Before each run eight dispensing tips squirt reagent into a waste vessel, which the user slides out by hand to empty or leaves connected to a hose. Please design that vessel.

Datum: the channel floor in the deck, on the channel's centre line, x inward. The channel is 65.2 wide at its floor and widens by 1° a side. It is 23 deep, ends at x 130.5 with 6 mm corners, and is open at the front, x -2. Two fixed round posts, 10 high, stand out 0.6 from its walls at x 116.5. A screw head, 5.5 across and 3 long, points forward from the end wall at z 9 and can hold the vessel down.

The tips lie on the centre line, anywhere from x 30 to 106, and shoot downward. A rod magnet, 4 x 8, must stand upright at x 125.3, y -15, from z 2, for a sensor. The hose has 8 bore and may be tugged. When no hose is on, a silicone cap, 8.5 bore and 6 deep, closes the outlet. Contents: reagents, detergent, 70% ethanol; autoclaved at 121 °C. Yearly need: 1,000.

Polypropylene resists the liquids and the autoclave, and its give suits a snap. The vessel is injection moulded as a 2 mm shell, open below, with 0.6° of draft outside.

It is 64 mm wide, so it slides with 0.6 mm a side. Between the posts, 64 mm apart, its foot has no play, but the walls give there as they do for the snap. A bead on each side at x 118.5 stands 0.3 mm proud of the posts and snaps past them. A hole in the end wall, about 5.9 mm across, slips over the screw head, so a hose pulled straight down can't tip the vessel. That hole needs the mould's one side core. The beads' place keeps it on the head when a hose is pulled forward: the head reaches only 1.8 mm into the hole, and with beads at x 121 the vessel would slide 3.2 mm before they met the posts, and could then tip. At x 118.5 they stop it after 0.7 mm, with 1.1 mm of the head still in the hole. A forward pull of more than about 6 N still draws them past the posts, as the user's hand does, so the hose must also be clipped to the bench, with some slack up to the vessel.

The trough is wide from x 6 to 118 and 18 mm deep at the drain. A ridge along the middle splits the jets. The floor falls by 1° to the drain at x -23, which lies ahead of the deck so that the spigot can point down. At 9 mm the spigot stretches a hose of 8 bore, and the cap of 8.5 too.

The rounded nose reaches x -42 as a handle, with five grip ribs a side behind it. A boss holds the magnet, pressed in from below.

The model, in CadQuery:

```python
"""Priming vessel."""

import cadquery as cq

DECK_Z = 77
CHANNEL_Z = 54
VESSEL_X, VESSEL_HALF, VESSEL_WALL, NOSE_R = (-19, 129.5), 32, 2, 19
TROUGH_X, TROUGH_HALF, NECK_R, TROUGH_DEPTH = (6, 118), 23, 10.5, 18
DRAIN_X, SPIGOT_D, SPIGOT_END, BEAD_X = -23, 9, -6, 118.5  # the spigot takes a hose of 8 bore; the beads stop the vessel before it leaves the screw head
PEG_Z = 9
MAGNET_AT, MAGNET = (125.3, -15, 2), (4, 8)  # tells a sensor that the vessel is in


def cone(at, r1, r2, height, way=(0, 0, 1)):
    """A cone that stands on a point, with its axis along way."""
    return cq.Workplane(obj=cq.Solid.makeCone(r1, r2, height, cq.Vector(at), cq.Vector(way)))


def outline(points):
    """A polygon of (x, y, corner radius)."""
    face = cq.Face.makeFromWires(cq.Wire.makePolygon([(x, y, 0) for x, y, _ in points], close=True))
    for x, y, r in points:
        corner = min(face.Vertices(), key=lambda v: (v.Center() - cq.Vector(x, y, 0)).Length)
        face = face.fillet2D(r, [corner])
    return face.outerWire()


def vessel_plan(inset):
    half, nose, r = VESSEL_HALF - inset, NOSE_R - inset, 5.5 - inset
    x0, x1 = VESSEL_X[0] + inset, VESSEL_X[1] - inset
    return (
        cq.Workplane("XY")
        .moveTo(DRAIN_X, -nose)
        .lineTo(x0, -nose)
        .lineTo(x0, -half + r)
        .tangentArcPoint((r, -r))
        .lineTo(x1 - r, -half)
        .tangentArcPoint((r, r))
        .lineTo(x1, half - r)
        .tangentArcPoint((-r, r))
        .lineTo(x0 + r, half)
        .tangentArcPoint((-r, -r))
        .lineTo(x0, nose)
        .lineTo(DRAIN_X, nose)
        .threePointArc((DRAIN_X - nose, 0), (DRAIN_X, -nose))
        .close()
    )


def trough(grow):
    """The vessel's hollow, grown by its wall; it falls toward the drain."""
    def level(z, g):
        x0, x1, w, n = TROUGH_X[0] - DRAIN_X, TROUGH_X[1] - DRAIN_X + g, TROUGH_HALF + g, NECK_R + g
        half = [(-n, n, n - 0.5), (8 - 0.25 * g, n, 12 - g), (x0 - 0.25 * g, w, 22 + g), (x1, w, 8 + g)]
        wire = outline([(x, -y, r) for x, y, r in half] + half[::-1])
        return wire.moved(cq.Location((DRAIN_X, 0, z), (0, -1 if z < 20 else 0, 0)))

    top = DECK_Z - CHANNEL_Z
    levels = [level(top - TROUGH_DEPTH - grow, grow - 2.5), level(top + 1, grow)]
    hollow = cq.Workplane(obj=cq.Solid.makeLoft(levels, True)).faces("<Z").edges().fillet(4 + grow)

    # the ridge that breaks the jets
    start = 2 + grow
    ridge = (
        cq.Workplane("YZ", origin=(start, 0, 0))
        .polyline([(-12 + 1.25 * grow, 0), (12 - 1.25 * grow, 0), (0, 17 - 1.77 * grow)])
        .close()
        .extrude(130)
        .edges(">Z")
        .fillet(1.5 - grow / 2)
    )
    slope = (
        cq.Workplane("XZ")
        .polyline([(start - 3, -10), (start + 6, 20), (start - 3, 20)])
        .close()
        .extrude(20, both=True)
    )
    return hollow.cut(ridge.cut(slope))


def peg_hole():
    return cone((VESSEL_X[1] - VESSEL_WALL - 0.5, 0, PEG_Z), 2.9, 3.9, 20, (1, 0, 0))


top = DECK_Z - CHANNEL_Z
under = vessel_plan(VESSEL_WALL).extrude(top - VESSEL_WALL, taper=0.6).cut(trough(VESSEL_WALL))

height = top - VESSEL_WALL - MAGNET_AT[2]
vessel = (
    vessel_plan(0)
    .extrude(top, taper=0.6)
    .faces(">Z")
    .edges()
    .fillet(1.2)
    .cut(under)
    .union(
        cone(
            (DRAIN_X, 0, SPIGOT_END),
            SPIGOT_D / 2 - 0.1,
            SPIGOT_D / 2 + 0.1,
            top - TROUGH_DEPTH - SPIGOT_END - 1,
        )
    )
    .cut(cone((DRAIN_X, 0, SPIGOT_END), 2.9, 3.1, top - SPIGOT_END))
    .cut(trough(0))
    .cut(peg_hole())
    .union(cone(MAGNET_AT, 3.2, 3.4, height))
    .cut(cone(MAGNET_AT, 1.7, 1.5, height))
    .cut(cq.Workplane("XY", origin=MAGNET_AT).circle(MAGNET[0] / 2 - 0.05).extrude(MAGNET[1]))
)
for s in (-1, 1):
    for k in range(5):  # grip ribs
        vessel = vessel.union(
            cone((VESSEL_X[0] + 5.5 + 2.2 * k, s * (VESSEL_HALF - 0.3), 0), 0.85, 0.65, top - 5)
        )
    vessel = vessel.union(cone((BEAD_X, s * (VESSEL_HALF - 0.85), 0), 1.15, 1.05, 10))  # snap bead

result = vessel
```
